At the tip of a small medical robot arm, users bolt on their own tools. This part is the face that they bolt them to.

Distances run forward from the rear face of the disc on the metal hub that carries it:
- Hub disc: 25 mm diameter, from 0 to 5. On a 20 mm circle it has M2.5 threads at 90°, 210° and 330° for this part, and M2 threads at 30°, 150° and 270° for the tool.
- Tools have a 12 mm centring bore at least 5 mm deep.
- A fixed ring surrounds the hub: 31.2 mm bore with its floor at -0.6, front face at 6. Tools must clear it as they turn ±180°.
- A 3 × 2 mm magnet has to pass a sensor in that ring, at distance 3.
- Load: a 1 kg tool, and 0.5 N m of turning torque.
- 5 a year.

The tool's screws end in the metal hub, so this part only has to space and centre. Printed PA12, painted outside its seats, is enough.

It is a 30 mm disc, 0.6 mm clear of the ring all round. A recess of 25.2 mm, 5 deep, slips over the hub and centres the part. The tool's face lies at 9, so tools pass the fixed ring with 3 mm to spare. An 11.7 mm boss, 4.5 mm high with a rounded edge, takes the tool's bore. Printed nylon can come out 0.2 mm over, so a 12 mm boss might not enter a 12 mm bore; this one keeps 0.1 mm of play even then. At its nominal size it lets a tool sit 0.15 mm off centre. A 5 mm high boss would fill a 5 mm deep bore to the bottom; this one ends 0.5 mm short of it. On the tool's face, the 0.6 mm fillet at the boss's foot would hold a sharp-edged bore up to 0.6 mm off, so it is sunk in a groove round the foot, 0.8 mm wide and 0.6 mm deep.

Between the hub and the tool's face lie 4 mm of nylon, of which the groove leaves 3.4 mm beneath it. Three M2.5 × 6 screws are sunk flush, with 1.5 mm under their heads and 4.5 mm of thread. Between them, three 2.2 mm holes pass the tool's M2 screws. The rim round the hub is 2.4 mm thick, and a 3.1 mm hole through it holds the magnet facing the sensor. A 2 mm hole runs through the centre.

CAD program (CadQuery, mm):

```python
"""Tool flange. Its axis is X, and the rear face of the hub's disc lies at x = 46: the brief's distances count from there, and its angles from +Y towards +Z."""

import cadquery as cq

magnet_hole = 3.1
flange_d, flange_back, flange_face, flange_pilot, flange_circle = 30, 46, 55, (11.7, 4.5), 20  # the pilot has play in a tool's bore of 12 x 5
pilot_groove = (0.8, 0.6)  # width and depth; it sinks the fillet at the pilot's foot below the tool's face
flange_hub = (25, 31.3, 51)
bore_d = 2
rim_round, pilot_round = 1, 1.2
lead = 0.5

(pilot, height), (width, depth) = flange_pilot, pilot_groove
pilot_end = flange_face + height
groove_floor = flange_face - depth
seat_r = (flange_hub[0] + 0.2) / 2

# Half section: x along the axis, y the radius
flange = (
    cq.Workplane("XY")
    .moveTo(flange_back, seat_r + lead)
    .lineTo(flange_back, flange_d / 2)
    .lineTo(flange_face - rim_round, flange_d / 2)
    .tangentArcPoint((flange_face, flange_d / 2 - rim_round), relative=False)
    .lineTo(flange_face, pilot / 2 + width)
    .lineTo(groove_floor, pilot / 2 + width)
    .lineTo(groove_floor, pilot / 2 + depth)
    .tangentArcPoint((groove_floor + depth, pilot / 2), relative=False)
    .lineTo(pilot_end - pilot_round, pilot / 2)
    .tangentArcPoint((pilot_end, pilot / 2 - pilot_round), relative=False)
    .lineTo(pilot_end, bore_d / 2)
    .lineTo(flange_hub[2], bore_d / 2)
    .lineTo(flange_hub[2], seat_r)
    .lineTo(flange_back + lead, seat_r)
    .close()
    .revolve(360, (0, 0, 0), (1, 0, 0))
)

# M2 in the hub
tool_holes = (
    cq.Workplane("YZ", origin=(flange_hub[2], 0, 0))
    .polarArray(flange_circle / 2, 30, 360, 3)
    .circle(2.2 / 2)
    .extrude(flange_face - flange_hub[2])
)
flange = flange.cut(tool_holes)

magnet = (
    cq.Workplane("XZ", origin=(flange_back + 3, 0, 0))
    .circle(magnet_hole / 2)
    .extrude(-flange_d)
)
flange = flange.cut(magnet)

# M2.5 cap screws, their heads sunk in the face
flange = (
    flange.copyWorkplane(cq.Workplane("YZ", origin=(flange_face, 0, 0)))
    .polarArray(flange_circle / 2, 90, 360, 3)
    .cboreHole(2.9, 5, 2.5)
)

result = flange
```
